A robot's hub motor turns on a fixed axle, which must be held to the chassis so that it neither turns nor works loose, yet can be taken out for repair.

- The axle is 12 mm in diameter with two flats 10 mm apart. Its lower flat lies on a level steel shelf.
- The shelf has four M6 threads round the axle, 14 mm apart along it and 28 mm across.
- The axle's inner end, away from the wheel, lies 14 mm from the middle of the threads.
- The motor reacts with up to 4 N m about the axle.
- The wheel carries 63 N, and five times that in a knock, 62 mm from the middle of the threads.
- Room: 44 mm along the axle, 56 mm across.
- 4,000 a year.

A block over the axle, pulled down by the four screws, grips both flats without play. It measures 36 × 44 × 16 mm and is milled from 6061-T6 bar. It is a simple shape, and a casting die would not pay for it.

The groove is 12.1 mm wide and only 9.5 mm deep. The block therefore stays 0.5 mm off the shelf, and all the screws' force goes through the axle. At 2.5 N m each M6 pulls 2,500 / (0.2 × 6) = 2.1 kN, together 8.3 kN.

That force bends the 6.5 mm roof over the groove: 4,170 N × 12.3 mm over 36 × 6.5² / 6 mm³ gives about 202 MPa, against a yield of 276. A thinner roof would soon give.

A knock brings 315 × 62 = 19.5 N m. The axle fills only 32 mm of the block's length, and the screws pull 2 mm inward of the middle of that. The grip therefore opens at one end only beyond 8.3 kN × (32 / 6 − 2) mm = 28 N m.

The model, in CadQuery:

```python
"""Axle clamp."""

import cadquery as cq

AXLE_D, AXLE_FLATS = 12, 10
CLAMP_L, CLAMP_W, CLAMP_H, CLAMP_GAP = 36, 44, 16, 0.5  # the gap under the clamp stays open: its screws, at 2.5 N m, grip the flats with 8 kN
CLAMP_PITCH, CLAMP_HOLE, CLAMP_R = (14, 28), 6.6, 3
CLAMP_GROOVE = (AXLE_D + 0.1, AXLE_FLATS - CLAMP_GAP)

clamp = (
    cq.Workplane("XY")
    .rect(CLAMP_L, CLAMP_W)
    .extrude(CLAMP_H)
    .edges("|Z")
    .fillet(CLAMP_R)
)
holes = (
    cq.Workplane("XY")
    .rarray(*CLAMP_PITCH, 2, 2)
    .circle(CLAMP_HOLE / 2)
    .extrude(CLAMP_H)
)
groove = cq.Workplane("XY").box(CLAMP_L, *CLAMP_GROOVE, centered=(True, True, False))

result = clamp.cut(holes).cut(groove)
```
